- A cover over the encoder board at the rear of a servo motor. It keeps stray magnetic fields off a sensor and a turn counter, and keeps the motor's power leads away from the board.
- It stands on a flat face, the datum, held by two M3 screws opposite each other at radius 33 mm.
- Inside: everything fits in a diameter of 51 mm and a height of 13.5 mm.
- A harness plug, 6.25 wide and 3.2 high, is pushed in from the side once the cover is on. It comes square to the line of the screws, its middle 11.3 mm above the datum.
- Outside: the housing's floor is 15 mm above the datum. Leads pass at radius 29 mm and more. The power leads plug into a header that comes up through the flat face, its near side 29.5 mm from the cover's middle.
- Up to 95 °C, dry. 10,000 a year.

A shield has to carry flux round what it protects, so it is steel, closed at the top and with as few holes as possible. Soft DC01 sheet of 0.5 mm draws well and leaves room for the leads.

The cup is 54 mm inside, 1.5 mm clear of the board all round, and 14.5 high over all. That leaves 0.5 mm above the parts inside and 0.5 mm to the housing's floor. A blank of about 93 mm draws to this in one stroke, as the ratio is only 1.7. The corners have an inner radius of 1.5.

The rim is then trimmed to two ears, 8 wide with 3.4 mm holes, so that it doesn't take up space under the leads. Between the ears it is 58.4 across, which clears the power header by 0.3 mm. One window of 12 x 7 is pierced in the wall for the harness plug. Zinc plating follows, as the trimmed edges would rust.

The part in build123d (millimetres):

```python
"""Magnetic shield. z = 0 is the datum, and the cup stands toward -z: a height above the datum is a negative z here."""

import math
from build123d import *

FLANGE = 90
CLEAR = {2: 2.4, 3: 3.4, 4: 4.5, 5: 5.5, 6: 6.6}  # clearance holes, ISO 273
EDGE = 0.3
SHIELD_D, SHIELD_H, SHIELD_T, SHIELD_R = 54, 14.5, 0.5, 1.5
SHIELD_RIM_D, SHIELD_SCREW_R, SHIELD_EAR_W = 58.4, 33, 8
SHIELD_WINDOW, SHIELD_WINDOW_AT = (12, 7, 1), -9.8  # passes the harness plug


def polar(radius, angle):
    return radius * math.cos(math.radians(angle)), radius * math.sin(math.radians(angle))


def circle_of(radius, count, start):
    return [polar(radius, start + 360 * k / count) for k in range(count)]


SHIELD_EARS = circle_of(SHIELD_SCREW_R, 2, 0)


def rounded(size, inset=0, plane=Plane.XY):
    length, width, corner = size
    with BuildSketch(plane) as outline:
        RectangleRounded(length - 2 * inset, width - 2 * inset, corner - inset)
    return outline.sketch


def shield_section(inset, rim):
    """The drawn cup's outer (inset 0) or inner skin, filled, from its flange at z = 0 to the rear."""
    wall, flange = SHIELD_D / 2 + SHIELD_T - inset, inset - SHIELD_T
    with BuildSketch(Plane.XZ) as section:
        Polygon((0, 1), (rim, 1), (rim, flange), (wall, flange), (wall, inset - SHIELD_H), (0, inset - SHIELD_H), align=None)
        corners = [v for v in section.vertices() if abs(v.X - wall) < EDGE]
        fillet(min(corners, key=lambda v: v.Y), SHIELD_R + SHIELD_T - inset)
        fillet([v for v in section.vertices() if abs(v.X - wall) + abs(v.Y - flange) < EDGE], SHIELD_R + inset)
    return section.sketch


with BuildPart() as shield:
    revolve(shield_section(0, FLANGE / 2), Axis.Z)
    revolve(shield_section(SHIELD_T, FLANGE), Axis.Z, mode=Mode.SUBTRACT)
    with BuildSketch():  # the rim is trimmed to two ears
        Circle(SHIELD_RIM_D / 2)
        SlotCenterToCenter(2 * SHIELD_SCREW_R, SHIELD_EAR_W)
        with Locations(*SHIELD_EARS):
            Circle(CLEAR[3] / 2, mode=Mode.SUBTRACT)
    extrude(amount=-SHIELD_H, mode=Mode.INTERSECT)
    extrude(rounded(SHIELD_WINDOW, 0, Plane((0, 0, SHIELD_WINDOW_AT), x_dir=(1, 0, 0), z_dir=(0, 1, 0))), FLANGE, mode=Mode.SUBTRACT)  # for the harness

result = shield.part
```
